Please design the 15-tooth driving wheel for a conveyor's 08B-2 chain; we need 1,500 a year.

Chain: pitch 12.7 mm, rollers 8.51 mm, inner width 7.75 mm, strands 13.92 mm apart. Anything beside the teeth must stay under 46.7 mm diameter to clear the plates.

A 1008 taper bush carries the wheel. Its big end, 35.2 mm across, lies flush with your back face, which is the datum. It narrows at 8 degrees included over 22.3 mm and draws in about 1 mm. On a 33.7 mm circle it has plain blind half-holes at 0 and 170 degrees for clamping, and a threaded half-hole at 265 degrees for release. The screws are 1/4 BSW, 12.7 mm long.

Allow 2,000 N per strand, possibly all on one tooth. Chain speed is 0.32 m/s, indoors, brush-oiled. The shaft gives you 30 mm from the datum forward.

The rows span 21.1 mm and the bush needs 22.3 mm plus its draw, so a 4.9 mm boss behind the teeth brings the length to 26 mm. The boss is 45 mm across and the barrel between the rows 46.5 mm, both under the limit. The groove's R1.2 corners exceed it and need a trial with a chain.

C45 bar is turned, then both rows are milled in one clamping to keep them in line. Seats of R4.35 nearly match the rollers and hold contact pressure to about 230 MPa, so the teeth stay unhardened.

The bush's clamping holes are plain, so the threads go in the wheel: one through, one blind and tapped 17 mm deep. They are tapped as whole holes before the cone is bored through them. Facing the bush's threaded hole is a plain pocket 11 mm deep. The 12.7 mm screw reaches its floor and pushes the cones apart. A 4.6 mm notch also runs through the bore.

The part in build123d (millimetres):

```python
"""Sprocket, about the z axis: front face on z = 0, back face (the brief's datum) on z = -26.

Angles count from a tooth gap on +x; the brief's 0 degrees for the bush lies at -5.
"""

from math import acos, degrees, radians, sin, tan
from build123d import *

TEETH = 15
CHAIN_PITCH = 12.7
ROW_PITCH = 13.92  # the rows stand at the transverse pitch of 08B-2, so that both strands seat
ROLLER_D = 8.51
TIP_D = 65.5
ROOT_UNDER = 0.15  # the root circle may be 0 to 0.25 under size, never over
SEAT_R = 4.35
SEAT_ANGLE = 128
FLANK_R = 22
TOOTH_W = 7.2
SIDE_R = 13
SIDE_RELIEF = 1.3
SIDE_START_D = 57.5
TOOTH_STEP = 360 / TEETH
PITCH_D = CHAIN_PITCH / sin(radians(TOOTH_STEP / 2))
ROOT_D = PITCH_D - ROLLER_D - ROOT_UNDER
LENGTH = 26  # over both rows and the boss; the standard bush takes 22.3 of it
BARREL_D = 46.5  # clears the chain plates, 46.7 at most by ISO 606
BARREL_FILLET = 1.2
BOSS_D = 45
BOSS_FILLET = 0.8  # room for the tool's nose
EDGE_CHAMFER = 0.4
ROWS_W = ROW_PITCH + TOOTH_W
BORE_BIG_D = 35.2
BORE_ANGLE = 8
BORE_TAPER = 2 * tan(radians(BORE_ANGLE / 2))
BORE_SMALL_D = BORE_BIG_D - LENGTH * BORE_TAPER
SCREW_CIRCLE = 33.7
SCREW_ANGLE = -5
SCREWS_APART = 170  # a taper bush has its clamping holes not quite opposite, and so goes in one way only
SCREW_D = 6.35
TAP_DRILL_D = 5.1
COUNTERSINK_D = 7
BLIND_THREAD_DEPTH = 17
BLIND_DRILL_DEPTH = 21
JACK_D = 6.5
JACK_DEPTH = 11
NOTCH_ANGLE = 187
NOTCH_W = 4.6
NOTCH_TO = 19
NOTCH_BEVEL = 1


def polar(radius, angle):
    return Vector(radius, 0).rotate(Axis.Z, angle)


THROUGH_AT = polar(SCREW_CIRCLE / 2, SCREW_ANGLE)
BLIND_AT = polar(SCREW_CIRCLE / 2, SCREW_ANGLE + SCREWS_APART)
JACK_AT = polar(SCREW_CIRCLE / 2, SCREW_ANGLE + SCREWS_APART / 2 + 180)
NOTCH_OUTLINE = [(0, NOTCH_W / 2), (0, -NOTCH_W / 2), (NOTCH_TO - NOTCH_BEVEL, -NOTCH_W / 2),
                 (NOTCH_TO, NOTCH_BEVEL - NOTCH_W / 2), (NOTCH_TO, NOTCH_W / 2)]


def flank_ends():
    """Where the flank leaves the roller seat and where it meets the tip circle, in the gap on +x."""
    normal = polar(1, 180 - SEAT_ANGLE / 2)
    foot = Vector(ROOT_D / 2 + SEAT_R, 0) + normal * SEAT_R
    centre = foot + normal * FLANK_R
    swing = acos((centre.length**2 + (TIP_D / 2) ** 2 - FLANK_R**2) / (centre.length * TIP_D))
    return foot, centre.normalized().rotate(Axis.Z, -degrees(swing)) * (TIP_D / 2)


FLANK_FOOT, FLANK_TIP = flank_ends()

back = Pos(Z=-LENGTH) * Rot(X=180)
with BuildPart() as sprocket:
    # Turned blank: two rims that narrow to the tip, the barrel between them and the boss behind
    with BuildSketch(mode=Mode.PRIVATE) as rim:
        with BuildLine():
            sides = Polyline((SIDE_START_D / 2, -TOOTH_W), (0, -TOOTH_W), (0, 0), (SIDE_START_D / 2, 0))
            land = Line((TIP_D / 2, -SIDE_RELIEF), (TIP_D / 2, SIDE_RELIEF - TOOTH_W))
            RadiusArc(sides @ 1, land @ 0, SIDE_R)
            RadiusArc(land @ 1, sides @ 0, SIDE_R)
        make_face()
    with BuildSketch(Plane.XZ) as blank:
        with Locations((0, 0), (0, -ROW_PITCH)):
            add(rim.sketch)
        Rectangle(BARREL_D / 2, ROWS_W, align=(Align.MIN, Align.MAX))
        Rectangle(BOSS_D / 2, LENGTH, align=(Align.MIN, Align.MAX))
        fillet(blank.vertices().group_by(Axis.X)[2], BARREL_FILLET)
        fillet(blank.vertices().sort_by_distance((BOSS_D / 2, -ROWS_W))[0], BOSS_FILLET)
        chamfer(blank.vertices().sort_by_distance((BOSS_D / 2, -LENGTH))[0], EDGE_CHAMFER)
    revolve(axis=Axis.Z)

    # Taper bore, chamfered where the bush enters
    with Locations((0, 0, -LENGTH / 2)):
        Cone(BORE_BIG_D / 2, BORE_SMALL_D / 2, LENGTH, mode=Mode.SUBTRACT)
    chamfer(sprocket.faces().sort_by(Axis.Z).first.inner_wires().edges(), EDGE_CHAMFER)

    # Notch, with one corner bevelled
    with BuildSketch():
        Polygon(*NOTCH_OUTLINE, align=None, rotation=NOTCH_ANGLE)
    extrude(amount=-LENGTH, mode=Mode.SUBTRACT)

    # Chamfer round the front mouth of bore and notch
    chamfer(sprocket.faces().sort_by(Axis.Z).last.inner_wires().edges(), EDGE_CHAMFER)

    # Tooth gaps, in line through both rows
    with BuildSketch(mode=Mode.PRIVATE) as gap:
        with BuildLine():
            RadiusArc((ROOT_D / 2, 0), FLANK_FOOT, SEAT_R)
            RadiusArc(FLANK_FOOT, FLANK_TIP, -FLANK_R)
            Polyline(FLANK_TIP, (TIP_D, FLANK_TIP.Y), (TIP_D, 0))
            mirror(about=Plane.XZ)
        make_face()
    with BuildSketch():
        with PolarLocations(0, TEETH):
            add(gap.sketch)
    extrude(amount=-LENGTH, mode=Mode.SUBTRACT)

    # Clamping thread from face to face, countersunk at both
    with Locations(THROUGH_AT), Locations(Pos(), back):
        CounterSinkHole(SCREW_D / 2, COUNTERSINK_D / 2, LENGTH, counter_sink_angle=90)

    # Second clamping thread, blind from the back
    with Locations(Pos(BLIND_AT) * back):
        CounterSinkHole(SCREW_D / 2, COUNTERSINK_D / 2, BLIND_THREAD_DEPTH, counter_sink_angle=90)
        Hole(TAP_DRILL_D / 2, BLIND_DRILL_DEPTH)

    # Release pocket, whose floor takes the thrust of the screw
    with Locations(Pos(JACK_AT) * back):
        CounterSinkHole(JACK_D / 2, COUNTERSINK_D / 2, JACK_DEPTH, counter_sink_angle=90)

result = sprocket.part
```
